At the tail of a drone's hub, two receiver aerials need a holder. Datum: midway between two upright posts and halfway up them, Y to the nose.

The posts are 5 mm round, at x = ±8.5, between plates 30 mm apart. The plates end at y = -4. The holder must slip over the posts before the upper plate goes on, and need no screws. Each aerial wire runs inside a soft tube, 3 mm outside and 1.8 mm inside, that points backward and upward. The tubes must spread at least 30° from each other, grip without glue, and leave their bores open to the hub. A 2.5 mm coaxial lead also passes vertically, behind the plates.

Keep within 16 mm behind the posts. Loads are knocks on the soft tubes, and vibration. It must not screen radio. We make 500 a year, with no money for a mould.

Two slanting sockets and no mould point to printing. PA12 powder needs no supports, is tough and does not screen radio.

Two sleeves, 8 mm outside and 5.5 mm inside, slip over the posts. They are 29.7 mm high, so the plates trap them with 0.3 mm to spare. A bridge of 15 x 10 x 12 mm joins them.

The sockets splay 20° to each side and rise 25°, which sets the tubes 36° apart. Each is 2.8 mm wide and 6 mm deep, so it squeezes the 3 mm tube. Printing alone is too coarse for that grip, so they are drilled to size in a jig. A 1.8 mm bore runs on into the hub.

The sockets come out close to the bridge's sides, so 5 mm bosses keep 1.1 mm of wall round them. The coaxial lead has a 3 mm hole, 6 mm behind the posts and clear of the plates' edge.

CAD program (CadQuery, mm):

```python
"""Aerial holder. Two sleeves for the standoffs, and a bridge with a V of two sockets for the aerial tubes."""

from math import cos, radians, sin
import cadquery as cq

PLATE_GAP = 30
LEAD_IN = 0.5
EDGE_BREAK = 0.3
STANDOFF_X = 8.5
STANDOFF_D = 5
SLEEVE_D, SLEEVE_BORE, SLEEVE_H = 8, STANDOFF_D + 0.5, PLATE_GAP - 0.3
BRIDGE_W, BRIDGE_L, BRIDGE_H, BRIDGE_CORNER = 15, 10, 12, 1
COAX_HOLE, COAX_Y = 3, -6
AERIAL_D = 3
AERIAL_BORE = 1.8
BOSS_D, BOSS_H = 5, 1.5
AERIAL_SEAT, AERIAL_DEPTH = AERIAL_D - 0.2, 6  # drilled to size; grips the soft tube and leaves its bore open
AERIAL_X, AERIAL_SPLAY = 7, 20
AERIAL_Z, AERIAL_RISE = 2, 25


def both_sides(x, y):
    return [(x, y), (-x, y)]


def aerial_way(side):
    splay, rise = radians(AERIAL_SPLAY), radians(AERIAL_RISE)
    return (side * sin(splay) * cos(rise), -cos(splay) * cos(rise), sin(rise))


AERIAL_MOUTHS = [
    cq.Workplane(cq.Plane(origin=(s * AERIAL_X, -BRIDGE_L, AERIAL_Z), normal=aerial_way(s))).workplane(offset=BOSS_H)
    for s in (1, -1)
]

through = BOSS_H + BRIDGE_L / -aerial_way(1)[1] + AERIAL_BORE

holder = (
    cq.Workplane("XY")
    .box(BRIDGE_W, BRIDGE_L, BRIDGE_H)
    .edges("|Z")
    .fillet(BRIDGE_CORNER)
    .translate((0, -BRIDGE_L / 2, 0))
)
sleeves = cq.Workplane("XY").pushPoints(both_sides(STANDOFF_X, 0)).circle(SLEEVE_D / 2).extrude(SLEEVE_H / 2, both=True)
holder = holder.union(sleeves)

for mouth in AERIAL_MOUTHS:
    holder = holder.union(mouth.circle(BOSS_D / 2).extrude(-(AERIAL_DEPTH + BOSS_H)))

for mouth in AERIAL_MOUTHS:
    lead_in = cq.Solid.makeCone(
        AERIAL_SEAT / 2 + EDGE_BREAK, AERIAL_SEAT / 2, LEAD_IN, pnt=mouth.plane.origin, dir=mouth.plane.zDir * -1
    )
    holder = (
        holder.cut(mouth.circle(AERIAL_SEAT / 2).extrude(-AERIAL_DEPTH))
        .cut(cq.Workplane(obj=lead_in))
        .cut(mouth.circle(AERIAL_BORE / 2).extrude(-through))
    )

bores = cq.Workplane("XY").pushPoints(both_sides(STANDOFF_X, 0)).circle(SLEEVE_BORE / 2).extrude(SLEEVE_H, both=True)
coax = cq.Workplane("XY").center(0, COAX_Y).circle(COAX_HOLE / 2).extrude(SLEEVE_H, both=True)
holder = (
    holder.cut(bores)
    .faces("<Z or >Z")
    .edges(cq.selectors.RadiusNthSelector(0))
    .chamfer(EDGE_BREAK)
    .cut(coax)
)

result = holder
```
